An L298 motor driver chip stands upright on a circuit board between two decks and gives off about 1.5 W while the car drives and 3.4 W while all four wheels are stalled, in still air at room temperature. Its metal tab is 20 mm wide and 1.6 mm thick, with one hole for an M3 screw 18.6 mm above the board. The cooler goes on the tab's back face. From that face and the board's top there are 25.4 mm upwards to the next deck, 15 mm backwards and 15 mm to each side of the tab's middle. In front of the tab is the chip's plastic body, also 20 mm wide; beside the two, 14 mm forwards are free. The single screw must not let it twist. The kit needs one, so 20,000 a year.

The shape is constant along its height, so it is extruded in 6063, sawn to 24 mm and left with 1.4 mm under the deck. Black anodising helps it radiate.

A back 23 × 3.4 mm carries six fins, 1.2 mm thick and 11 mm long, which leaves 0.6 mm of the room behind. The gaps of about 3 mm run upright, so warm air can rise through them. The free surface is about 4,400 mm²; at 10 W/m²K that is 23 K/W, so 1.5 W warms it by about 35 K. That is to be tested between the decks. The stalled wheels set the fins' length. Fins of 7.6 mm would give about 3,400 mm² and 29 K/W, and with all four wheels stalled, 3.4 W would warm the sink by about 99 K within minutes, to some 120 °C; the chip, about 10 K warmer still, would reach its limit of 130 °C. With 11 mm, 3.4 W warms the sink by about 78 K, to some 98 °C, and the chip to some 108 °C. That still burns fingers, so the circuit board's designer is asked to print a hot-surface mark, 8 mm high, on the board at each side of the sink, and the kit's instructions must say to switch off at once when the wheels are held.

Two wings, 5 mm long, point forwards with 20.6 mm between them. They embrace the 20 mm tab with 0.3 mm a side and stop the sink from turning on its one screw.

The hole is tapped M3 right through the back, in the wider middle gap between fins. An M3 × 5 screw passes 1.6 mm of tab and fills the 3.4 mm of thread.

The model, in CadQuery:

```python
"""Heat sink."""

import cadquery as cq

CHIP_HOLE_Z = 18.6
SINK_W, SINK_H, SINK_BACK, SINK_FIN_L, SINK_WING_L, SINK_FIN_T, SINK_FIN_X = 23, 24, 3.4, 11, 5, 1.2, (2.6, 6.75, 10.9)  # the fins are long enough for stalled wheels


def make_heat_sink():
    """The face for the chip lies on y = 0."""
    sink = (
        cq.Workplane("XY")
        .box(SINK_W, SINK_BACK, SINK_H, centered=(True, False, False))
        .pushPoints([(side * x, SINK_BACK) for x in SINK_FIN_X for side in (1, -1)])
        .box(SINK_FIN_T, SINK_FIN_L, SINK_H, centered=(True, False, False))
        .pushPoints([(side * SINK_FIN_X[-1], -SINK_WING_L) for side in (1, -1)])
        .box(SINK_FIN_T, SINK_WING_L, SINK_H, centered=(True, False, False))
        .edges("|Z")
        .fillet(0.4)
    )
    hole = cq.Workplane("XZ", origin=(0, 0, CHIP_HOLE_Z)).circle(1.5).extrude(SINK_BACK, both=True)  # tapped M3
    return sink.cut(hole)


result = make_heat_sink()
```
